Please design the lid of the drone's front electronics bay; we need 100 a year. Datum: centre plane, front edge of the battery well, top of the bay's rim; y runs forward.

The rim passes (0, 121), (54, 106), (63, 82), (121, 42), (128, 21), (128, -97), (77, -97) and (77, 0), mirrored. The arm roots beside it also need covering, out to (167, 60), (189, 11) and (168, -15). A 3 mm foam gasket, 3 wide, lies on the rim and wants 1 mm of squeeze. M3 inserts stand 2 mm above the rim at (±44, 98.5), (±87.5, -87), (±32, 7), (±135, 41) and (±151, -17).

The 152 mm wide battery drops in from above, often carelessly. Its socket, 32 x 18, rises through the lid at (0, 28); a 42 x 28 flange round it, level with the rim, carries a 3 mm foam gasket that seals against the lid's underside. Antenna leads stand 6 mm above the rim near x = ±99. A 34 x 26 identification module and an 18 x 26 strobe sit on top, on sealing tape, with leads through the lid. Expect sun and spray.

The lid lives in sun and spray and has a long, stepped outline, so I mould it in white ASA. Everything draws straight up or down, which lets a plain two-part mould make it.

A 3 mm deck lies on the gasket, 2 mm above the rim, so the 3 mm foam gives its 1 mm of squeeze. Hollow humps with 2.4 mm walls rise from the deck. The two at the sides clear the antenna leads, and one of them carries the strobe. The hollow begins 3.5 mm inside the edge, so the foam always meets a flat face.

Ten screws press on 3 mm seats, sunk in wells where a hump stands over them. Six of them stand inside the foam, where spray that gathers round the heads would seep through bare 4 mm holes into the bay. So those six heads are bedded in neutral silicone, which fills the holes round the screws and harms neither the ASA nor the metal. It cures for a day before the drone meets water, and is peeled off and laid afresh at each fitting. The pair at x = ±32 matters most: without it the long edge along the battery well would bow up off the foam. That edge is flared at 45 degrees to lead the pack in. The socket passes a 33 x 19 opening, with flat deck round it for its gasket, and the identification module stands on a hollow post, its lead inside. The long inner corners between flat walls are rounded by 1.2 mm. At a sharp foot of the module's 41 mm post a knock could start a crack, so that foot is rounded too, by just under 1 mm, or 0.4 of the post's wall.

The model, in CadQuery:

```python
"""Front cover, in the aircraft's axes: the nose points to -y, and the brief's datum lies at (0, -184, 486)."""

import math
import cadquery as cq

ROOT_X, ROOT_Y = 178, 219
FRONT_ARM_Z = 464
ARM_ANGLE = 24
FRONT_DROOP, FRONT_ROLL = 1, 2  # degrees by which a front arm's root slopes down outward, and is rolled about the arm
ROOT_OUTLINE = [(0, -27), (0, 27), (-30, 42.5), (-100, 45), (-100, -27)]
ROOT_TOP = 27.5
ROOT_SCREWS = [(-37, -22.5), (-46, 37)]
COVER_WALL = 2.4
DRAFT = 1
CORNER_TURN, CORNER_L = 40, 8  # inside corners that turn and run further than this are rounded with half the wall
COVE_SINK, COVE_HEEL, CURVED_COVE = 0.02, 0.3, 0.8  # a fillet's toes and heel reach into the walls; on a post or tube it has a smaller radius
SEAL_W = 3
SEAT_T = 3
COVER_HOLE_D = 4
FRONT_SEAL_GAP = 2
RIM_Z = 486
SIDE_X = 128
FRONT_BACK = -87
NOSE_RIM = [(0, -305), (54, -290), (63, -266), (63, -220)]
TUB_RIM = [NOSE_RIM[2], (121, -226), (SIDE_X, -205), (SIDE_X, FRONT_BACK)]
COVER_Z, BROW_Z, CREST_Z = RIM_Z + FRONT_SEAL_GAP, 517, 521
DECK_Z = COVER_Z + SEAT_T
CREST_FOOT, CREST_TOP = [(0, -303), (54, -288), (60, -272), (60, -227)], [(0, -277), (54, -262), (57, -254), (57, -231)]
BROW_FOOT, BROW_TOP = [(58, -266), (116, -226)], [(58, -260), (101.5, -230)]
HORN_FOOT = [(80, -236), (98, -236), (117, -223), (125, -202), (125, -91), (80, -91)]
HORN_TOP = [(88, -232), (98, -232), (103, -226), (109, -208), (109, -112), (88, -112)]
SCOOP_HALF, SCOOP_BACK, SCOOP_FLOOR = 27, -268, 499
FRONT_COVER_SCREWS, WELL_SCREW = [(44, -282.5), (87.5, -97)], (32, -191)  # the last holds the cover down along the battery's well
MODULE_HOLE_D = 6.5
BATTERY_Y = -138
BATTERY_W = 152
BATTERY_D = 90
BATTERY_PLAY = 1
WELL_HALF = BATTERY_W / 2 + BATTERY_PLAY
WELL_FRONT = BATTERY_Y - BATTERY_D / 2 - BATTERY_PLAY
MOUTH_FLARE = 2
PLUG_Y = -212
PLUG_W = 32
PLUG_D = 18
ID_AT, STROBE_AT = (58, -210, 532), (98, -196, BROW_Z)
UP, DOWN = cq.Vector(0, 0, 1), cq.Vector(0, 0, -1)


def both(points):
    """Points and their twins across the centre plane, in order round an outline."""
    return [*points, *[(-p[0], *p[1:]) for p in points[::-1] if p[0]]]


def level(outline, z):
    return [(x, y, z) for x, y in outline]


def rise(degrees):
    return math.tan(math.radians(degrees))


def cones(points, way, d, length):
    """Rods that grow by their draft."""
    rods = [cq.Solid.makeCone(d / 2, d / 2 + length * rise(DRAFT), length, cq.Vector(*at), way) for at in points]
    return cq.Workplane(obj=cq.Compound.makeCompound(rods))


def trimmed(body, at, way):
    """The body without what lies beyond a plane."""
    beyond = cq.Workplane(cq.Plane(at, normal=way)).box(1000, 1000, 1000, centered=(True, True, False))
    return body.cut(beyond)


def flat_sides(corners):
    """The sides of the convex body through these corners: each one's corners in order, and its normal."""
    points = [cq.Vector(*corner) for corner in corners]
    count = len(points)
    middle = sum(points, cq.Vector(0, 0, 0)) * (1 / count)
    sides = []
    for i in range(count):
        for j in range(i + 1, count):
            for k in range(j + 1, count):
                normal = (points[j] - points[i]).cross(points[k] - points[i])
                if normal.Length < 1e-9:
                    continue
                normal = normal.normalized()
                if (points[i] - middle).dot(normal) < 0:
                    normal = normal * -1
                heights = [(p - points[i]).dot(normal) for p in points]
                on = [n for n, height in enumerate(heights) if height > -1e-6]
                if max(heights) > 1e-6 or on[:3] != [i, j, k]:
                    continue
                ring = [points[n] for n in on]
                centre = sum(ring, cq.Vector(0, 0, 0)) * (1 / len(ring))
                u = (ring[0] - centre).normalized()
                v = normal.cross(u)
                ring.sort(key=lambda p: math.atan2((p - centre).dot(v), (p - centre).dot(u)))
                sides.append((ring, normal))
    return sides


def faceted(corners, wall=0, open_way=0):
    """The convex body through these corners; with wall, the room inside it, which runs out through the top (1) or bottom (-1)."""
    sides = flat_sides(corners)
    if not wall:
        faces = [cq.Face.makeFromWires(cq.Wire.makePolygon(ring, close=True)) for ring, _ in sides]
        return cq.Workplane(obj=cq.Solid.makeSolid(cq.Shell.makeShell(faces)))
    lows = [min(v) - 10 for v in zip(*corners)]
    sizes = [max(v) + 10 - low for v, low in zip(zip(*corners), lows)]
    room = cq.Workplane("XY", origin=tuple(lows)).box(*sizes, centered=False)
    for ring, normal in sides:
        if normal.z * open_way < 1e-6:
            room = trimmed(room, ring[0] - normal * wall, normal)
    return room


def drafted(xs, ys, z0, z1, draft=DRAFT):
    """A block with this plan at z0, which grows by its draft toward z1."""
    sizes = ((z0, 0), (z1, abs(z1 - z0) * rise(draft)))
    return faceted([(x, y, z) for z, by in sizes for x in (min(xs) - by, max(xs) + by) for y in (min(ys) - by, max(ys) + by)])


def flats(walls):
    """A point on each wall and its normal."""
    return [(wall.Center(), wall.normalAt().normalized()) for wall in walls]


def rolling_ball(planes, centre, radius):
    """Centre of the ball that lies in the corner between two walls, beside a point."""
    (p, a), (q, b) = planes
    u, v = radius - COVE_SINK - (centre - p).dot(a), radius - COVE_SINK - (centre - q).dot(b)
    return centre + (a * (u - v * a.dot(b)) + b * (v - u * a.dot(b))) * (1 / (1 - a.dot(b) ** 2))


def cove_section(planes, at, radius):
    (_, a), (_, b) = planes
    centre = rolling_ball(planes, at, radius)
    arc = [centre - way.normalized() * radius for way in (a * 30 + b, a + b, a + b * 30)]
    heel = rolling_ball(planes, at, -COVE_HEEL)
    return cq.Wire.assembleEdges([cq.Edge.makeThreePointArc(*arc), cq.Edge.makeLine(arc[2], heel), cq.Edge.makeLine(heel, arc[0])])


def takes_fillet(corner, walls, radius):
    """A sharp, long inside corner between flat walls that are wide enough."""
    if len(walls) != 2 or any(wall.geomType() != "PLANE" for wall in walls):
        return False
    if corner.Length() < CORNER_L or min(wall.Area() for wall in walls) < CORNER_L ** 2:
        return False
    planes = flats(walls)
    turn = math.degrees(planes[0][1].getAngle(planes[1][1]))
    if not CORNER_TURN < turn < 180 - CORNER_TURN:
        return False
    balls = [rolling_ball(planes, corner.positionAt(at), 1.1 * radius) for at in (0.25, 0.5, 0.75)]
    return all(
        cq.Compound.makeCompound([wall]).isInside(centre - normal * (1.1 * radius - COVE_SINK), 1e-3)
        for centre in balls
        for wall, (_, normal) in zip(walls, planes)
    )


def among(shape, shapes):
    return any(shape.isSame(other) for other in shapes)


def round_inside_corners(moulding, radius):
    """Fillets the corners between walls, floors and ribs. Two fillets meet in a mitre; others end in the next wall, or flush with an edge."""
    body = moulding.val()
    corners = []
    for edge in moulding.edges().vals():
        walls = edge.ancestors(body, "Face").Faces()
        if takes_fillet(edge, walls, radius):
            corners.append((edge, walls))
    fillets = []
    for edge, walls in corners:
        planes, ends = flats(walls), []
        for vertex in edge.Vertices():
            end = vertex.Center()
            out = (end - edge.Center()).normalized()
            others = [
                (other, sides)
                for other, sides in corners
                if other is not edge and among(vertex, other.Vertices()) and any(among(side, walls) for side in sides)
            ]
            if len(others) == 1:
                other, sides = others[0]
                on = (other.Center() - end).normalized()
                here, there = rolling_ball(planes, end, radius), rolling_ball(flats(sides), end, radius)
                across = out.cross(on)
                ends.append((here + out * ((there - here).cross(on).dot(across) / across.Length ** 2), out + on))
            else:
                ways = [
                    (face.normalAt(end).normalized(), 0 if face.geomType() == "PLANE" else radius / 3)
                    for face in vertex.ancestors(body, "Face").Faces()
                    if not among(face, walls)
                ]
                if all(abs(way.dot(out)) < 0.3 for way, _ in ways):
                    ways.append((out, 0))  # square, where no wall crosses it
                for way, short in ways:
                    if way.dot(out) > 0:
                        ends.append((end - way * short, way))
                    else:
                        ends.append((end - way * (radius / 3), way * -1))
        along = edge.tangentAt(0.5)
        start, stop = edge.positionAt(0) - along * (2 * radius), edge.positionAt(1) + along * (2 * radius)
        strip = cq.Workplane(obj=cq.Solid.extrudeLinear(cove_section(planes, start, radius), [], stop - start))
        for at, way in ends:
            strip = trimmed(strip, at, way)
        fillets += strip.solids().vals()
    return moulding.union(cq.Workplane("XY").newObject(fillets))


FRONT_ROOT = (
    cq.Location((ROOT_X, -ROOT_Y, FRONT_ARM_Z))
    * cq.Location((0, 0, 0), (0, 1, 0), FRONT_DROOP)
    * cq.Location((0, 0, 0), (0, 0, 1), -ARM_ANGLE)
    * cq.Location((0, 0, 0), (1, 0, 0), FRONT_ROLL)
)


def on_root(outline, height):
    """Plan of points given along and beside the front left arm, at a height above its axis."""
    return [tuple((FRONT_ROOT * cq.Location((along, beside, height))).toTuple()[0][:2]) for along, beside in outline]


FRONT_RIM = both([*NOSE_RIM[:2], *TUB_RIM, (WELL_HALF, FRONT_BACK), (WELL_HALF, WELL_FRONT)])
FRONT_COVER_SEATS = both([*FRONT_COVER_SCREWS, WELL_SCREW, *on_root(ROOT_SCREWS, ROOT_TOP)])

# The skin: a deck with a crest, a brow and two horns
wing = on_root(ROOT_OUTLINE[:3], RIM_Z - FRONT_ARM_Z)
plan = both([*NOSE_RIM[:2], *TUB_RIM[:2], *wing, (SIDE_X, -147), TUB_RIM[-1], (WELL_HALF, FRONT_BACK), (WELL_HALF, WELL_FRONT)])
horn = level(HORN_FOOT, DECK_Z) + level(HORN_TOP, BROW_Z)
humps = [
    both(level(CREST_FOOT, DECK_Z) + level(CREST_TOP, CREST_Z)),
    both(level(BROW_FOOT, DECK_Z) + level(BROW_TOP, BROW_Z)),
    horn,
    [(-x, y, z) for x, y, z in horn],
]
scoop = both([
    (SCOOP_HALF - 4, SCOOP_BACK - 4, SCOOP_FLOOR),
    (SCOOP_HALF, -310, SCOOP_FLOOR - 4),
    (SCOOP_HALF, SCOOP_BACK, CREST_Z + 1),
    (SCOOP_HALF + 4, -310, CREST_Z + 1),
])
skin = cq.Workplane("XY", origin=(0, 0, COVER_Z)).polyline(plan).close().extrude(SEAT_T, taper=3 * DRAFT)
for hump in humps:
    skin = skin.union(faceted(hump))

# hollow within the gasket
crest, *others = [faceted(hump, COVER_WALL, -1) for hump in humps]
hollow = crest.intersect(crest.translate((0, -COVER_WALL / 2, 0)))  # the crest's room stands back from the brow's fillet
for room in others:
    hollow = hollow.union(room)
within = (
    cq.Workplane("XY", origin=(0, 0, COVER_Z))
    .polyline(FRONT_RIM)
    .close()
    .offset2D(-(SEAL_W + 0.5), "intersection")
    .extrude(CREST_Z - COVER_Z, taper=DRAFT)
)
hollow = hollow.intersect(within).cut(faceted(scoop, -COVER_WALL))
cover = skin.cut(hollow).cut(faceted(scoop))

# post of the identification module, whose foot is rounded too
post_h = ID_AT[2] - DECK_Z
cover = cover.union(cones([ID_AT], DOWN, 14, post_h))
cover = round_inside_corners(cover, COVER_WALL / 2)
foot = cq.Vector(ID_AT[0] + 7 + post_h * rise(DRAFT), ID_AT[1], DECK_Z)
post_side = cq.Vector(math.cos(math.radians(DRAFT)), 0, math.sin(math.radians(DRAFT)))
foot_section = cove_section([(foot, UP), (foot, post_side)], foot, CURVED_COVE * COVER_WALL / 2)
foot_cove = cq.Solid.revolve(foot_section, [], 360, cq.Vector(*ID_AT[:2], DECK_Z), cq.Vector(*ID_AT))
cover = cover.union(cq.Workplane(obj=foot_cove))

# mouth of the battery's well
cover = cover.cut(drafted((0.5 - WELL_HALF, WELL_HALF - 0.5), (WELL_FRONT + 0.5, 0), DECK_Z - MOUTH_FLARE - 0.5, DECK_Z, 45))

# A pillar under the skin at each screw, with the well that the screw is sunk in
pillars = skin.intersect(cones(level(FRONT_COVER_SEATS, COVER_Z), UP, 10.5, 80))
cover = cover.union(pillars).cut(cones(level(FRONT_COVER_SEATS, DECK_Z), UP, 7, 90))

# hollows the module's post
cover = cover.cut(cones([(*ID_AT[:2], ID_AT[2] - COVER_WALL)], DOWN, 14 - 2 * COVER_WALL, ID_AT[2] - COVER_Z))

# Holes for the screws, the modules and the plug
cover = cover.cut(cq.Workplane("XY", origin=(0, 0, COVER_Z)).pushPoints(FRONT_COVER_SEATS).circle(COVER_HOLE_D / 2).extrude(SEAT_T))
for at in (ID_AT, STROBE_AT):
    cover = cover.cut(cq.Workplane("XY", origin=at).circle(MODULE_HOLE_D / 2).extrude(-COVER_WALL))
cover = cover.cut(
    drafted(
        (-PLUG_W / 2 - 0.5, PLUG_W / 2 + 0.5),
        (PLUG_Y - PLUG_D / 2 - 0.5, PLUG_Y + PLUG_D / 2 + 0.5),
        COVER_Z,
        DECK_Z,
        3 * DRAFT,
    )
)

result = cover
```
